- Middle gear of a two-stage toy drive, free on a fixed 2 mm steel pin. The motor's 2,300 rpm must come down by 9:1 in all.
- Datum: inner face of the gearbox. The opposite wall is 7.5 mm away.
- Motor pinion: 10 teeth, module 0.5, 20°, shift +0.3, at 10 mm centres, 0.9 to 6.7 mm from the datum.
- Axle gear: 30 teeth, same module and angle, shift -0.3, at 10 mm centres on the other side, 4.35 to 6.55 mm from the datum. It floats 0.25 mm either way.
- Input torque: up to 0.55 mN·m.
- Runs dry, behind a cover that is not sealed.
- Quantity: 60,000 a year.

Nine to one with these neighbours means two equal steps of three. This gear therefore has a 30-tooth wheel for the pinion and 10 teeth for the axle gear, shifted by -0.3 and +0.3 to suit them. The second mesh carries 0.55 x 3 / 2.5 = 0.66 N, which is light for moulded acetal, and acetal needs no oil on a steel pin. The bore is 2.15 mm.

The wheel and the axle gear overlap when seen along the pin, so they must stay apart lengthwise. I make the wheel 2.2 mm wide and set it 1 mm in, behind a 3.8 mm hub that touches the wall at a small radius. The gap to the axle gear is 0.9 mm, and 0.4 mm when both float toward each other.

The overall length is 7.0 mm, which leaves 0.25 mm at each wall. The small teeth run on to the far end, so they cover the axle gear in every position.

The part in FreeCAD (millimetres):

```python
"""Compound gear. Z runs along the pin; the hub's end lies on z = 0, which is 0.25 mm from the datum when the gear is midway in its play."""

import math
import FreeCAD as App
import Part
from FreeCAD import Vector

MODULE, PINION_TEETH, WHEEL_TEETH, SHIFT, BACKLASH = 0.5, 10, 30, 0.3, 0.15
GEAR_ROOM = 7.5
GEAR_PLAY = 0.25
GEAR_L = GEAR_ROOM - 2 * GEAR_PLAY
GEAR_W = 2.2
GEAR_HUB_D = 3.8
IDLER_WHEEL_AT = 1
IDLER_BORE = 2.15


def spline(points):
    curve = Part.BSplineCurve()
    curve.interpolate(points)
    return curve.toShape()


def gear_outline(teeth, shift):
    """Involute teeth of 20 degrees, one of them on +X."""
    pitch_r, pressure = MODULE * teeth / 2, math.radians(20)
    base_r, root_r, tip_r = pitch_r * math.cos(pressure), pitch_r - MODULE * (1.4 - shift), pitch_r + MODULE * min(1 + shift, 1.1)
    involute = lambda angle: math.tan(angle) - angle
    thick = MODULE * (math.pi / 2 + 2 * shift * math.tan(pressure)) - BACKLASH / 2
    half = lambda r: thick / (2 * pitch_r) + involute(pressure) - involute(math.acos(min(base_r / r, 1)))
    at = lambda r, angle: Vector(r * math.cos(angle), r * math.sin(angle), 0)
    radii = [root_r + (tip_r - root_r) * k / 5 for k in range(6)]
    edges = []
    for k in range(teeth):
        middle, gap = 2 * math.pi * k / teeth, math.pi / teeth
        rising, falling = [at(r, middle - half(r)) for r in radii], [at(r, middle + half(r)) for r in radii[::-1]]
        edges += [spline(rising), Part.Arc(rising[-1], at(tip_r, middle), falling[0]).toShape(), spline(falling),
                  Part.Arc(falling[-1], at(root_r, middle + gap), at(root_r, middle + 2 * gap - half(root_r))).toShape()]
    return Part.Face(Part.Wire(edges))


def bore(d, length, lead=0.25):
    """A through bore with a lead-in at each end."""
    r = d / 2
    return Part.makeCone(r + lead, r, lead).multiFuse([
        Part.makeCylinder(r, length - 2 * lead, Vector(0, 0, lead)),
        Part.makeCone(r, r + lead, lead, Vector(0, 0, length - lead)),
    ]).removeSplitter()


wheel = gear_outline(WHEEL_TEETH, -SHIFT).extrude(Vector(0, 0, GEAR_W))
wheel.translate(Vector(0, 0, IDLER_WHEEL_AT))
pinion = gear_outline(PINION_TEETH, SHIFT).extrude(Vector(0, 0, GEAR_L - IDLER_WHEEL_AT - GEAR_W))
pinion.translate(Vector(0, 0, IDLER_WHEEL_AT + GEAR_W))
hub = Part.makeCylinder(GEAR_HUB_D / 2, IDLER_WHEEL_AT)

gear = wheel.multiFuse([pinion, hub]).removeSplitter()
gear = gear.cut(bore(IDLER_BORE, GEAR_L)).removeSplitter()

result = gear
Part.show(result)
```
